- Supports the free side of a robot's swinging hand in its fork, and lets two motor leads through the joint.
- Datum: the hand's side face, z outward.
- Hand: a 34 mm bore, and four M3 threads on a 41 mm circle.
- Fork: a sealed ball bearing, 50 x 65 x 7 mm, from z = 11 to 18. Its inner ring is 55 mm across at the shoulder.
- The reducer on the far side already fixes the hand along the axis, so this bearing must not be pulled sideways.
- Leads of 4 and 3.5 mm pass through, with plugs 12 and 9 mm across.
- It is put in from outside, after the bearing; free height to z = 24.
- Load: up to 1.2 kN radial, ±130° of swing.
- 300 a year.

The part is a short hollow stub. I turn it from C45 bar, with spigot and bearing seat in one chucking so that they run true to each other.

A 3 mm spigot centres it in the hand. The 50 mm seat is 0.02 mm under size, so the inner ring slides on and is bonded. A 54 mm collar at the outer end faces the inner ring only. It stands 0.5 mm off, so the reducer alone decides where the hand sits.

The 24 mm bore passes both plugs, even side by side. That leaves a 13 mm wall for the four M3 screws. Their heads are sunk 11 mm, clear of the leads, and bear at z = 10, so M3 x 20 screws reach 10 mm into the hand. Outside each head 1.5 mm of steel remains under the bearing seat, the thinnest place. At 1.2 kN the bending at the hand is only 1.2 × 14.5 = 17 N·m.

The part in build123d (millimetres):

```python
"""J5 pivot."""

import math
from collections import namedtuple
from build123d import *

CLEAR = {3: 3.4, 4: 4.5, 5: 5.5, 6: 6.6, 8: 9, 10: 11, 14: 15.5, 16: 18}
COUNTERBORE = {3: 6, 4: 8, 5: 9.5, 6: 11, 8: 14.5, 10: 18, 14: 24}
LEAD = 0.5  # lead-in chamfer of seats and spigots
PLAY = 0.04
SLIP = 0.02
FLOAT = 0.5  # between a supporting bearing and its shaft's shoulder, since the reducer locates the shaft
DOWN = (Align.CENTER, Align.CENTER, Align.MAX)


def polar(radius, angle):
    return radius * math.cos(math.radians(angle)), radius * math.sin(math.radians(angle))


def ring(at, pcd, count, start=0):
    return [at * Pos(*polar(pcd / 2, start + 360 * k / count)) for k in range(count)]


def sunk(d, depth):
    Cylinder(d / 2, depth, align=DOWN, mode=Mode.SUBTRACT)


def section(*points, plane=Plane.XZ, rounds=()):
    """A closed outline; rounds: (corner's index, radius)."""
    left_turning = sum(a[0] * b[1] - a[1] * b[0] for a, b in zip(points, points[1:] + points[:1])) > 0
    with BuildSketch(plane) as outline:
        Polygon(*(points if left_turning else points[::-1]), align=None)
        for k, radius in rounds:
            fillet(outline.vertices().sort_by_distance(Vector(points[k]))[0], radius)
    return outline.sketch


def stepped(*steps):
    """The half section of a shaft or bore from (diameter, from, to)."""
    return [(d / 2, z) for d, z0, z1 in steps for z in (z0, z1)]


def circles(part, *where):
    """The part's round edges about its z axis at each (diameter, z)."""
    return [e for e in part.edges().filter_by(GeomType.CIRCLE) for d, z in where if abs(2 * e.radius - d) < 0.01 and (e.arc_center - Vector(0, 0, z)).length < 0.01]


Bearing = namedtuple("Bearing", "bore outer width")
BEARING_J5 = Bearing(50, 65, 7)
FORK_SIDE = 50
HAND_SIDE = 32
PIVOT_SPIGOT = 34
PIVOT_PCD = 41
PIVOT_BORE = 24
PIVOT_SEAT = 10
PIVOT = ((PIVOT_SPIGOT - PLAY, -3, 0), (BEARING_J5.bore - SLIP, 0, FORK_SIDE - HAND_SIDE + FLOAT), (54, FORK_SIDE - HAND_SIDE + FLOAT, FORK_SIDE - HAND_SIDE + 3))

with BuildPart() as pivot:  # hollow, for the leads of J6
    end = PIVOT[-1][2]
    revolve(section(*stepped(*PIVOT), (PIVOT_BORE / 2, end), (PIVOT_BORE / 2, PIVOT[0][1])), Axis.Z)
    chamfer(circles(pivot.part, PIVOT[0][:2], PIVOT[1][:2], (PIVOT_BORE, end), (PIVOT_BORE, PIVOT[0][1])), LEAD)
    with Locations(*ring(Pos(0, 0, end), PIVOT_PCD, 4, 45)):
        sunk(COUNTERBORE[3], end - PIVOT_SEAT)
        sunk(CLEAR[3], end)

result = pivot.part
```
